Left door of a toy sports car, which also serves as a robot's forearm and carries the front wheel. 100,000 a year, one per car. Datum: front wheel axis and the car's middle plane.

Two carriers screw on from inside with 2.6 mm screws, their faces 57 mm out. Screws, as (behind, above): 69, 13.5 and 82, 13.5 for the arm; 36.5, −6 and 36.5, 4 for the wheel housing, which is round, 30 mm in radius about the axis.

A mirror with a 5 x 3 mm key plugs in at 64 behind, 31 above. The rear body's edge runs from 116 behind at the sill to 143 at the window line, with corners, as (behind, above), at 117, 2; 126, 13 and 134, 16; the sill is 14.5 below the axis. The hood's edge over the door's front runs from 22, 24 to 49, 38.5. The outside lines up with bodywork about 68 mm out.

A spring draws the door inward with about 1 N. Its rear end must come to rest on a fixed block, 100 to 112 behind, whose end is 55.75 out. The block's top rises from 5.5 below the axis in front to 1 above it. Lifting by the door loads it with 10 N. Painted red.

It is seen first and gripped often, so it is a 2.4 mm ABS panel, moulded and painted, 118 mm long and 54 mm high. The mould parts along its inner face, which keeps the seam off the outside.

Four bosses of 5.6 mm reach in to the 57 mm plane, so both carriers sit flat behind a curved skin. Their pilots are 6.8 mm deep and stop over 2 mm short of the outer face. The front edge is cut to a 30.1 mm radius round the wheel housing.

Near the rear end a 1.6 mm heel stands inward. Its lower edge slopes, so a door that hangs a little out of place slides down the block's end and comes to rest against it. A flange along the sill stiffens the lower edge. The mirror's slot is a close fit for its key. A shallow scoop and a raised strip under the window give the side its lines.

The model, in CadQuery:

```python
"""Left door, drawn in its place in the car.

x runs out from the car's middle plane, y to the rear and z up from the floor; the front wheel axis lies at y = -206, z = 28.5.
"""

import math
import cadquery as cq

SKIN = 2.4
DRAFT = 1.0
SCREW_PILOT = 2.1
BOSS = 5.6
TYRE_D = 52
FRONT_CLEAR = 2.5  # the front tyres are held this far off the floor
FRONT_AXLE = (-206, TYRE_D / 2 + FRONT_CLEAR)


def polar(origin, radius, degrees):
    return origin[0] + radius * math.cos(math.radians(degrees)), origin[1] + radius * math.sin(math.radians(degrees))


def heading(a, b):
    return math.degrees(math.atan2(b[1] - a[1], b[0] - a[0]))


def outline(points, rounds=()):
    """A polygon; rounds pairs a corner's selector with its radius."""
    sketch = cq.Sketch().polygon([*points, points[0]])
    for corner, radius in rounds:
        sketch = sketch.vertices(corner).fillet(radius).reset()
    return sketch


def across_x(at):
    """Sketches across x lie in (y, z)."""
    return cq.Workplane("YZ", origin=(at, 0, 0))


def cone(place, d, start, end, draft):
    """A round boss or hole along x; it narrows from start to end by the draft."""
    length = end - start
    return cq.Solid.makeCone(d / 2, d / 2 - length * math.tan(math.radians(draft)), length, cq.Vector(start, *place), cq.Vector(1, 0, 0))


def flat_of(row):
    return (row[len(row) // 2] - row[0]).cross(row[-1] - row[0]).normalized()


def sunk(rows, depth):
    """The rows moved inward, each in its own plane, so that the wall measures depth square to the skin."""
    rows = [[cq.Vector(*p) for p in row] for row in rows]
    if not depth:
        return rows
    moved = []
    for i, row in enumerate(rows):
        line = []
        for j, p in enumerate(row):
            steps = [(b - a).normalized() for a, b in zip(row[max(j - 1, 0):j + 1], row[max(j - 1, 0) + 1:j + 2])]
            along = (steps[0] + steps[-1]).normalized()
            normal = along.cross(rows[min(i + 1, len(rows) - 1)][j] - rows[max(i - 1, 0)][j]).normalized()
            inward = flat_of(row).cross(along)
            line.append(p + inward * (depth / max(abs(normal.dot(inward)), 0.6) / max(along.dot(steps[0]), 0.8)))
        moved.append(line)
    return moved


def paces(rows):
    steps = [sum(math.dist(row[j], row[j + 1]) for row in rows) / len(rows) for j in range(len(rows[0]) - 1)]
    return [sum(steps[:j]) for j in range(len(steps) + 1)]


def curve(row, pace, creases):
    stops = [0, *creases, len(row) - 1]
    return [
        cq.Edge.makeLine(row[a], row[b]) if b == a + 1 else cq.Edge.makeSpline(row[a:b + 1], parameters=pace[a:b + 1])
        for a, b in zip(stops, stops[1:])
    ]


def filled(rows, depth, base, creases):
    """The solid under a panel, depth below its skin, down to the plane at x = base."""
    rows = sunk(rows, depth)
    pace = paces([[p.toTuple() for p in row] for row in rows]) if not depth else paces(DOOR)
    wires = []
    for row in rows:
        feet = [cq.Vector(base, p.y, p.z) for p in (row[-1], row[0])]
        corners = [row[-1], *feet, row[0]]
        wires.append(cq.Wire.assembleEdges([*curve(row, pace, creases), *(cq.Edge.makeLine(a, b) for a, b in zip(corners, corners[1:]))]))
    return cq.Workplane(obj=cq.Solid.makeLoft(wires))


def layer(rows, top, bottom, creases):
    """The layer of a panel between two depths below its skin."""
    pace = paces(rows)
    wires = [
        cq.Wire.assembleEdges([*curve(a, pace, creases), cq.Edge.makeLine(a[-1], b[-1]), *curve(b, pace, creases), cq.Edge.makeLine(b[0], a[0])])
        for a, b in zip(sunk(rows, top), sunk(rows, bottom))
    ]
    return cq.Workplane(obj=cq.Solid.makeLoft(wires))


def across_y(rows):
    return [[(x, y, z) for x, z in profile] for y, *profile in rows]


def grown(points, by):
    """An outline's corners moved outward."""
    turn = math.copysign(90, sum(a[0] * b[1] - b[0] * a[1] for a, b in zip(points, [*points[1:], points[0]])))
    out = []
    for before, here, after in zip([points[-1], *points], points, [*points[1:], points[0]]):
        a = heading(before, here)
        bend = (heading(here, after) - a + 180) % 360 - 180
        out.append(polar(here, by / math.cos(math.radians(bend) / 2), a + bend / 2 - turn))
    return out


DOOR = across_y([
    (-192, (55, 67), (62.5, 57), (67.5, 46), (68.7, 36), (68.3, 26), (67.3, 20), (68.7, 17), (68.7, 11)),
    (-160, (55, 68), (62, 58), (67, 47), (68.2, 37), (67.3, 27), (65.5, 21), (68.2, 17.5), (68.2, 11)),
    (-126, (55.3, 69.5), (62, 59.5), (66.6, 48.5), (67.6, 40), (65, 30), (63.5, 24), (67.6, 19.5), (67.6, 11)),
    (-92, (55.6, 71), (62.3, 60.5), (66.6, 50), (67.2, 43), (63, 33), (62, 27), (67, 22), (67, 11)),
    (-58, (56, 72.5), (63, 61.5), (67, 51), (67.2, 45), (62, 36), (61, 30), (66.6, 24), (66.6, 11))])
DOOR_CREASES = (3, 5, 6)
CROSSBAR_X = 56
# the door's edge is made up of three overlapping convex outlines, so that its inner corners stay sharp under the draft
DOOR_UPPER = [(-170.5, 28.7), (-183.5, 51.3), (-159, 64), (-66.5, 68.3), (-65.8, 61), (-73.2, 45), (-106.2, 30)]
DOOR_LOWER = [(-177, 14), (-92, 14), (-92, 50), (-177, 50)]
DOOR_REAR = [(-98.1, 24), (-73.7, 48), (-98.1, 48)]
UPPER_ROUNDS = [(">Y", 1), (">X", 6)]
DOOR_SEAT = 57  # the two carriers, the arm's bracket and the fist with the wheel housing, lie on bosses that end here
BRACKET_SCREWS, FIST_SCREWS = [(-137, 42), (-124, 42)], [(-169.5, 22.5), (-169.5, 32.5)]
MIRROR_FOOT = (60.5, -142, 59.5)
MIRROR_KEY = [(0, -1.5), (2.5, -1.35), (2.5, 1.35), (0, 1.5), (-2.5, 1.35), (-2.5, -1.35)]
WELL_R = 28
HEEL_Y = (-99, -97.4)


def make_left_door():
    trim = [(-160, 62), (-66, 66), (-66, 70), (-160, 66)]
    scoop = [(-164, 28), (-110, 30.5), (-105, 34), (-119, 36.5)]

    edge = (
        across_x(52).placeSketch(outline(DOOR_UPPER, UPPER_ROUNDS)).extrude(20, taper=DRAFT)
        .union(across_x(52).placeSketch(outline(DOOR_LOWER, [(">X and <Y", 1)])).extrude(20, taper=DRAFT))
        .union(across_x(52).polyline(DOOR_REAR).close().extrude(20, taper=DRAFT))
    )
    door = layer(DOOR, 0, SKIN, DOOR_CREASES).intersect(edge)

    # belt moulding
    belt = (
        across_x(45).polyline(trim).close().extrude(35)
        .intersect(across_x(45).placeSketch(outline(grown(DOOR_UPPER, -0.3), UPPER_ROUNDS)).extrude(35))
    )
    door = door.union(layer(DOOR, -0.6, 1, DOOR_CREASES).intersect(belt))

    door = door.cut(layer(DOOR, -1, 1, DOOR_CREASES).intersect(across_x(45).polyline(scoop).close().extrude(35)))

    core = filled(DOOR, 1, 40, DOOR_CREASES)

    # sill flange
    sill = across_x(68).center(-134.5, 15).rect(83, 1.8).extrude(-7, taper=DRAFT)
    door = door.union(sill.intersect(core))

    # slides down the end of the fixed block, here called the crossbar
    heel = [(CROSSBAR_X - 0.25, 27.5), (CROSSBAR_X - 0.22, 24), (62, 17.5), (68, 17.5), (68, 28)]
    web = (
        across_x(68).center(sum(HEEL_Y) / 2, 20).rect(HEEL_Y[1] - HEEL_Y[0], 40).extrude(CROSSBAR_X - 1 - 68, taper=0.6)
        .intersect(cq.Workplane("XZ", origin=(0, HEEL_Y[1] + 1, 0)).polyline(heel).close().extrude(HEEL_Y[1] - HEEL_Y[0] + 2))
    )
    door = door.union(web.intersect(core))

    door = door.cut(across_x(45).center(*FRONT_AXLE).circle(WELL_R + 2.1).extrude(35))

    for place in BRACKET_SCREWS + FIST_SCREWS:
        door = door.union(cq.Workplane(obj=cone(place, BOSS, DOOR_SEAT, 80, -DRAFT)).intersect(core))
    # Cored holes for the tapping screws.
    for place in BRACKET_SCREWS + FIST_SCREWS:
        door = door.cut(cq.Workplane(obj=cone(place, SCREW_PILOT, DOOR_SEAT, DOOR_SEAT + 6.8, 0.6)))

    key = cq.Workplane("YZ", origin=(50, *MIRROR_FOOT[1:])).polyline(grown(MIRROR_KEY, 0.05)).close().extrude(20)
    return door.cut(key)


result = make_left_door()
```
